- Needed: 2,000 a year, one for each model tractor. It turns a lead screw's rotation into sideways motion of the tie rod.
- Datum: screw axis, at mid-travel. The screw runs across the tractor.
- Screw: right-hand, two starts, pitch 1.25 mm, lead 2.5 mm, outside diameter 9.4 mm, core 8.1 mm. Its flanks stand at 60° to each other, with 0.25 mm flats at crest and root.
- A fixed rib runs parallel above the screw. It is 4.4 mm wide at its root, 11 mm above the axis, and its underside is 8 mm above.
- Two lugs under the rib, 4 mm wide, reach down to 5.2 mm above the axis. Their inner faces are 15 mm either side of the middle. Travel must be 8.4 mm each way.
- The tie rod is 2 mm thick, with its underside 2.75 mm above the axis and its rear edge 6.9 mm ahead. Two M2 shoulder screws, 12.6 mm ahead and 4 mm either side of the middle, drive it from above. It slides 2 mm forward on them.
- Thrust: 14 N normally, 22 N at the stops.

The lugs and the travel set the length: 2 × (15 − 8.4) = 13.2 mm. That also gives the thread more than five leads of engagement, which steadies the nut against a push 12.6 mm off its axis.

A nut on a turning screw must be kept from turning. A fork on top straddles the rib with a 4.7 mm slot and reaches 2 mm up its sides. Its floor stays 0.5 mm below the rib.

The tie rod lies on a tongue 2.7 mm thick, tapped M2 at both screws. The nut's face stands 0.7 mm behind the rod's rear edge.

The body has a 6.8 mm radius, which leaves about 2 mm outside the thread. The thread is cut 0.25 mm larger in diameter than the screw's.

I mill the section from a 6061 block, cut the thread on the lathe in soft jaws, then mill fork and tongue from above. The thread needs grease, as the screw is aluminium too.

The part in FreeCAD (millimetres):

```python
"""Lead nut. Origin: the middle of the thread, which runs along z; y is up and -x is ahead on the tractor."""

import math
import FreeCAD as App
import Part
from FreeCAD import Vector

RAIL_UNDER = 32
LEAD_IN = 0.3
RAKE = 30
STEER_Z, CROSS_Y = 24, -91.4
GEAR_MODULE = 0.8
SCREW_PINION, STEERING_GEAR, MITRE = 13, 26, 20  # teeth
STEER_CENTRES = GEAR_MODULE * (SCREW_PINION + STEERING_GEAR) / 2
LEAD_Y = CROSS_Y - STEER_CENTRES
LEAD_PITCH = 1.25
LEAD_STARTS = 2
LEAD_ROOT = 0.25
NUT_MAJOR, NUT_CORE = 9.65, 8.35
NUT_W, NUT_R, TONGUE_T, TONGUE_PIN_X, TONGUE_PIN_Y = 13.2, 6.8, 2.7, 4, -119.6
GUIDE_W = 4.4
ROD_Z = 26.75
AHEAD = Vector(0, -1, 0)
BEHIND = Vector(0, 1, 0)
TONGUE_TOP, TONGUE_TIP, TONGUE_R = ROD_Z - STEER_Z, -15.6, 1.2
NUT_FACE, FORK_W, FORK_FLOOR, FORK_TOP = -6.2, GUIDE_W + 0.3, RAIL_UNDER - 0.5 - STEER_Z, RAIL_UNDER + 2 - STEER_Z  # the fork on the chassis's rib
UNDER = TONGUE_TOP - TONGUE_T
BLEND_R = 3  # between the tongue's underside and the barrel


def point(x, y):
    """A profile point on the nut's lower end."""
    return Vector(x, y, -NUT_W / 2)


def nut_outline():
    cx, cy = -math.sqrt((NUT_R + BLEND_R)**2 - (UNDER - BLEND_R)**2), UNDER - BLEND_R
    toward = math.atan2(-cy, -cx)  # from the blend's centre to the barrel's
    middle = (toward + math.pi / 2) / 2
    blend_start = point(cx, UNDER)
    blend_middle = point(cx + BLEND_R * math.cos(middle), cy + BLEND_R * math.sin(middle))
    blend_end = point(cx + BLEND_R * math.cos(toward), cy + BLEND_R * math.sin(toward))
    side = point(math.sqrt(NUT_R**2 - UNDER**2), UNDER)
    edges = [
        Part.Arc(blend_start, blend_middle, blend_end).toShape(),
        Part.Arc(blend_end, point(0, -NUT_R), side).toShape(),
    ]
    corners = [
        side,
        point(FORK_W / 2 + 2.5, FORK_TOP),
        point(NUT_FACE, FORK_TOP),
        point(NUT_FACE, TONGUE_TOP),
        point(TONGUE_TIP, TONGUE_TOP),
        point(TONGUE_TIP, UNDER),
        blend_start,
    ]
    edges += [Part.LineSegment(a, b).toShape() for a, b in zip(corners, corners[1:])]
    return Part.Face(Part.Wire(edges))


def helix_cut(shape, floor, mouth, start, end, turn):
    """Cuts a right-hand groove of the lead screw's section, between two radii, one turn at a time."""
    lead, wide = LEAD_PITCH * LEAD_STARTS, LEAD_ROOT / 2 + abs(mouth - floor) * math.tan(math.radians(30))
    section = Part.makePolygon([
        Vector(floor, 0, -LEAD_ROOT / 2),
        Vector(mouth, 0, -wide),
        Vector(mouth, 0, wide),
        Vector(floor, 0, LEAD_ROOT / 2),
        Vector(floor, 0, -LEAD_ROOT / 2),
    ])
    helix = Part.Wire(Part.makeHelix(lead, lead, floor))
    groove = helix.makePipeShell([section], True, True)
    groove = groove.rotated(Vector(0, 0, 0), Vector(0, 0, 1), turn)
    for k in range(math.floor((start - lead) / LEAD_PITCH), math.ceil(end / LEAD_PITCH) + 1):
        shape = shape.cut(groove.translated(Vector(0, 0, k * LEAD_PITCH)))
    return shape


def meshed(turn, driver, follower, dy, dz):
    """The follower's turn that puts its gaps on the driver's teeth; dy, dz: from driver to follower."""
    way, step = math.degrees(math.atan2(dz, dy)), 360 / follower
    return (way + 180 + step / 2 + (way - turn) * driver / follower + step / 2) % step - step / 2


MITRE_STEP = 360 / MITRE
CROSS_TURN = (90 - RAKE + MITRE_STEP) % MITRE_STEP - MITRE_STEP / 2
LEAD_TURN = meshed(CROSS_TURN, STEERING_GEAR, SCREW_PINION, -1, 0)

nut = nut_outline().extrude(Vector(0, 0, NUT_W))

# Round the tongue's tip, as seen from above
tip_edges = [
    e for e in nut.Edges
    if abs(e.CenterOfMass.x - TONGUE_TIP) < 0.001 and abs(abs(e.CenterOfMass.z) - NUT_W / 2) < 0.001
]
nut = nut.makeFillet(TONGUE_R, tip_edges)

# The fork's slot, with a lead-in at its mouth
half = [(FORK_W / 2, FORK_FLOOR), (FORK_W / 2, FORK_TOP - LEAD_IN), (FORK_W / 2 + LEAD_IN, FORK_TOP)]
corners = [point(x, y) for x, y in half] + [point(-x, y) for x, y in reversed(half)]
slot = Part.Face(Part.makePolygon(corners + corners[:1])).extrude(Vector(0, 0, NUT_W))
nut = nut.cut(slot)

# M2 holes through the tongue, threads plain, chamfered above and countersunk below
for s in (-1, 1):
    top = Vector(TONGUE_PIN_Y - LEAD_Y, TONGUE_TOP, s * TONGUE_PIN_X)
    bottom = top + AHEAD * TONGUE_T
    nut = nut.cut(Part.makeCylinder(1, TONGUE_T + 2, top + BEHIND, AHEAD))
    nut = nut.cut(Part.makeCone(1.15, 1, 0.15, top, AHEAD))
    nut = nut.cut(Part.makeCone(1.4, 0.8, 0.6, bottom, BEHIND))

nut = nut.cut(Part.makeCylinder(NUT_CORE / 2, NUT_W, Vector(0, 0, -NUT_W / 2)))
nut = nut.removeSplitter()
nut = helix_cut(nut, NUT_MAJOR / 2, NUT_CORE / 2 - 0.05, -NUT_W / 2, NUT_W / 2, LEAD_TURN + 180 / LEAD_STARTS + 17)

result = nut
Part.show(result)
```
